- Dead weight low in a small robot, so that it rolls upright when knocked over. Six alike, stacked, must weigh at least 65 g.
- Datum: robot's middle x = y = 0, floor z = 0.
- Room for the stack: x = ±13.8, y = ±14.9, z from 5.8 to 18.4.
- Two gears turn in opposite corners: x = 9.1 to 12.6, from y = 11.5 outward, and the same turned half round. Keep 0.8 mm clear of them.
- Bearing bushes, 3 mm in radius, end at x = ±12.8, y = ±17.3, z = 12.
- Two 2 mm screws hold the stack from below at x = ±7, y = 0.
- Indoors, some damp. 360,000 a year.

At 360,000 a year the cheapest dense weight is sheet steel, pierced and blanked in one stroke. Six plates of 2 mm fill 12 mm of the height, which leaves 0.6 mm for the sheet's tolerance.

The outline uses nearly all the floor area: 27.2 x 29.4 mm. Two opposite corners are notched by 5.6 x 4.3 mm for the gears. With the 1.5 mm corner radius counted, the teeth keep about 0.9 mm. The other two corners are cut off at a slant, clear of the bushes.

That leaves about 729 mm²: 729 x 2 x 0.00785 = 11.4 g a plate, 69 g for six. The outline is the same after half a turn, so a plate fits either way round. Two 2.4 mm holes pass the screws. Zinc plating keeps off rust, and tumbling takes off the burrs.

CAD program (build123d, mm):

```python
"""Ballast plate. Here z = 0 is its underside, not the floor; the lowest of the six lies 6.4 above the floor."""

from build123d import *

BALLAST_T = 2
BALLAST_CORNER = 1.5
BALLAST_SCREW_X = 7
BALLAST_X = 13.6
BALLAST_Y = 14.7
BALLAST = [(x * s, y * s) for s in (1, -1) for x, y in ((BALLAST_X, 10.4), (8, 10.4), (8, BALLAST_Y), (-11.2, BALLAST_Y), (-BALLAST_X, 9.6))]  # 0.9 clear of the gears' teeth
CLEAR = 2.4

with BuildPart() as plate:
    with BuildSketch() as outline:
        Polygon(*BALLAST, align=None)
        fillet(outline.vertices(), BALLAST_CORNER)
        with GridLocations(2 * BALLAST_SCREW_X, 0, 2, 1):
            Circle(CLEAR / 2, mode=Mode.SUBTRACT)
    extrude(amount=BALLAST_T)

result = plate.part
```
